- A front door is wanted for the lower half of a 699 mm wide cabinet; 20 a year.
- Datum: x from the centre line, y rearward from the door's face, z from the floor; mm.
- Hinge pins: x −337, y 10, z 150 and 750. It opens 105°, where a stay stops it and takes the push; the stay's lug on the door has its hole at x −137, y 10, and stands from z 823 to 829. Its screw, 17 long, goes in from below.
- Rubber stops meet its back at y 2, x 305, z 150 and 750.
- Slide latch: body 17 × 77, rim 21 × 83, snaps into a 2 mm wall; centre x 230, z 695.
- With the door shut, two rack panels must stay usable: 482.6 wide, z 122 to 433.
- Side skins start at y 19 and z 72. The hood above starts at z 850, and the deck under it at z 844, from y 4 rearward.
- Load: a 100 N push at the free edge, open or shut.
- Cleanroom, wiped with alcohol; keep it light.

The door has to be light, stiff against a push at its edge, and open in the middle for the switches.

I fold it as a pan from 2 mm 5052 sheet, 694 × 768 mm. All four edges turn back 18 mm, which stiffens the rim, hides the hinge line at y 10 and leaves 1 mm to the side skins. The sheet weighs about 2.2 kg; steel would weigh three times that.

The opening is 496 × 324 mm with 12 mm corners, so the panels have 6.7 mm free on each side. The 2 mm wall is also what the latch snaps into, through a plain 17.2 × 77.2 mm cut. In one of 17 × 77 mm the latch wouldn't go in: its body is as big as that, and powder would take another 0.1 to 0.2 mm off the cut. So the cut has 0.2 mm of play and is plugged for coating, with 1 mm of both faces round it covered.

The flanges nearly close at the corners, with gaps of 0.4 mm. The edges are broken by 0.3 mm before folding, because hands touch them. The lugs for hinges and stay and a stiffening channel are welded on inside, then all but the latch's cut is powder coated.

The folded sheet alone would be too weak for the push when the door stands open. 100 N at the latch's height, 484 mm beyond the stay's lug, makes 48 N m, and nearly all of that goes through the sheet above the opening. With only its one flange this would have 3,400 mm⁴ and reach 235 N/mm² at the flange's edge, where 5052-H32 yields at about 190. So a channel of 2 mm 5052, 20 wide and 16 deep, runs across the back with its web on the sheet, stitch-welded at z 776 to 796 from x −290 to 330. There it leaves 27 mm under the stay's lug, enough for the 17 mm screw and its key with the door open, and stays clear of the upper hinge's screw. That brings the stress down to 83 N/mm², which the sheet bears even where welding has softened it to 90, and adds 0.15 kg, which makes 2.4 kg with the sheet. Past the channel's end at x −290 only 11 N m is left, or 55 N/mm² in the sheet and flange alone.

CAD program (CadQuery, mm):

```python
"""Door."""

import cadquery as cq

EDGE_BREAK = 0.3  # sheet is deburred from both faces before it is folded, welded or coated; the break is drawn where hands reach

SKIRT_Z = 72
SHEET = 2
CORNER_GAP = 0.4
DOOR_X, DOOR_TOP, DOOR_DEPTH = 347, 840, 18
WINDOW_W, WINDOW_Z, WINDOW_R = 496, (122, 446), 12
LATCH_X = 230
LATCH_Z = 695
LATCH_CUT = (17.2, 77.2)  # 0.2 over the latch's body; plugged for coating, with 1 of both faces round it covered
RIB_X, RIB_Z, RIB_DEPTH = (-290, 330), (776, 796), 16

BEND = 2 * SHEET  # outer radius of the folds
WIDTH, HEIGHT = 2 * DOOR_X, DOOR_TOP - SKIRT_Z
MIDDLE_Z = (SKIRT_Z + DOOR_TOP) / 2


def channel(width, length, depth=DOOR_DEPTH):
    """A sheet along z with its two long sides folded to the back; all sizes are outside."""
    centered = (True, False, True)
    outer = cq.Workplane("XY").box(width, depth, length, centered=centered).edges("|Z and <Y").fillet(BEND)
    inner = (
        cq.Workplane("XY")
        .box(width - 2 * SHEET, depth, length, centered=centered)
        .edges("|Z and <Y")
        .fillet(BEND - SHEET)
        .translate((0, SHEET, 0))
    )
    return outer.cut(inner)


# The front with its four folds, open at the corners
upright = channel(WIDTH, HEIGHT - 2 * BEND)
across = channel(HEIGHT, WIDTH - 2 * BEND).rotate((0, 0, 0), (0, 1, 0), 90)
door = upright.union(across).translate((0, 0, MIDDLE_Z))

# Ears widen the straight legs to close the corners
back = cq.Workplane("XZ", origin=(0, DOOR_DEPTH, MIDDLE_Z))
side_legs = back.rarray(WIDTH - SHEET, 1, 2, 1).rect(SHEET, HEIGHT).extrude(DOOR_DEPTH - BEND)
end_legs = (
    back.rarray(1, HEIGHT - SHEET, 1, 2)
    .rect(WIDTH - 2 * (SHEET + CORNER_GAP), SHEET)
    .extrude(DOOR_DEPTH - BEND)
)
door = door.union(side_legs).union(end_legs)

# A channel, stitch-welded with its web on the back of the sheet, takes the push on the open door
rib = channel(RIB_Z[1] - RIB_Z[0], RIB_X[1] - RIB_X[0], RIB_DEPTH).rotate((0, 0, 0), (0, 1, 0), 90)
door = door.union(rib.translate((sum(RIB_X) / 2, SHEET, sum(RIB_Z) / 2)))

window = (
    cq.Workplane("XZ", origin=(0, 0, sum(WINDOW_Z) / 2))
    .rect(WINDOW_W, WINDOW_Z[1] - WINDOW_Z[0])
    .extrude(-SHEET)
    .edges("|Y")
    .fillet(WINDOW_R)
)
door = door.cut(window)

# Both long edges of every cut face that the sheet has so far
cut_edges = [
    side
    for face in door.faces().vals()
    for side in face.Edges()
    if side.Length() > 5 * SHEET and face.Area() < 1.1 * SHEET * side.Length()
]
door = door.newObject(cut_edges).chamfer(EDGE_BREAK)

latch = cq.Workplane("XZ").center(LATCH_X, LATCH_Z).rect(*LATCH_CUT).extrude(-SHEET)
door = door.cut(latch)

result = door
```
